The electronics of a small boat sit in a sealed box above the keel and give off about 20 W. One part must carry that heat into the water, and also set the box's height.

Datum: the keel's outer face, z up.
- Keel: ASA, 2.8 mm thick, with a 40.5 mm hole. A 2 mm rubber gasket outside it is squeezed to 1.6 mm.
- Box floor: underside at z = 65, with a 28 mm hole that must end up watertight.
- Inside the box a metal tray has its underside at z = 72 and a 6.5 mm hole on the axis. It is screwed to bosses on the box's 3 mm floor, and bears on a 4 mm ring round the floor's hole. A 0.5 mm thermal pad of 6 W/m K, 22 mm across, goes beneath it.
- No more than 20 K from tray to wetted face.
- One screw, reached from above, must free the box from this part.
- Sea water outside. 60 a year.

Everything here is round and on one axis, so I turn it from 6061-T6 bar, which conducts well, and hard anodise it against the sea.

A 58 mm flange, 6 mm thick, presses the gasket from outside. An M40 × 1.5 thread passes the keel and takes a locknut inside, with a relief behind the thread where the tool runs out.

Above it a 38 mm post rises to a shoulder 2.6 mm under the box floor. A 4 mm sponge ring squeezed there seals the hole. A 24 mm spigot goes on through the hole to the thermal pad. An M5 thread in its top lets one screw draw the tray down, which sets the height and squeezes the sponge together.

The pad costs about 0.23 K/W, the metal 0.49, and the anodic film, 0.05 mm at about 1 W/m K, another 0.15. At 20 W that is about 17 K.

The part in CadQuery (millimetres):

```python
"""Cooler. z = 0 is the flange's gasket face, 1.6 below the keel's outer face.
KEEL_Z, BOX_Z, TRAY_Z and MOUNT_Z are heights in the boat, where the keel's outer face is at 122."""

import cadquery as cq

WALL = 3
KEEL_Z = 122
GASKET_GAP = 1.6
LEAD_IN = 0.5
COOLER_D = 38
COOLER_FLANGE = (58, 6)
COOLER_THREAD = (40, 1.5, 13)
COOLER_SPIGOT = 24
COOLER_SEAL_GAP = 2.6
HEAT_PAD = 0.5
COOLER_SCREW = 5
COOLER_TAPPED = 12
BOX_Z = 187
TRAY_BOSS = 4
TRAY_Z = BOX_Z + WALL + TRAY_BOSS


def section_of(*points):
    """Half a section of (radius, z), to be revolved about z."""
    return cq.Workplane("XZ").polyline(points).close()


MOUNT_Z = KEEL_Z - GASKET_GAP  # the flange's face that bears on the gasket
COOLER_TOP, COOLER_SHOULDER = TRAY_Z - HEAT_PAD - MOUNT_Z, BOX_Z - COOLER_SEAL_GAP - MOUNT_Z
COOLER_RELIEF = (COOLER_THREAD[0] / 2 - 1.2, 3)  # behind the thread: radius, width
COOLER_POST = [(COOLER_SPIGOT / 2 - 1, COOLER_TOP), (COOLER_SPIGOT / 2, COOLER_TOP - 1), (COOLER_SPIGOT / 2, COOLER_SHOULDER), (COOLER_D / 2 - LEAD_IN, COOLER_SHOULDER),
               (COOLER_D / 2, COOLER_SHOULDER - LEAD_IN), (COOLER_D / 2, COOLER_THREAD[2] + 1), (COOLER_THREAD[0] / 2, COOLER_THREAD[2])]
COOLER_RIM = [(COOLER_FLANGE[0] / 2, 3 - COOLER_FLANGE[1]), (COOLER_FLANGE[0] / 2 - 3, -COOLER_FLANGE[1])]

relief, width = COOLER_RELIEF
cooler = (
    section_of((0, COOLER_TOP), *COOLER_POST, (COOLER_THREAD[0] / 2, width), (relief, width), (relief, 0), (COOLER_FLANGE[0] / 2, 0), *COOLER_RIM, (0, -COOLER_FLANGE[1]))
    .revolve(360, (0, 0, 0), (0, 1, 0))
    .faces(">Z").workplane(origin=(0, 0, COOLER_TOP))
    .hole(COOLER_SCREW, COOLER_TAPPED)  # M5
)

result = cooler
```
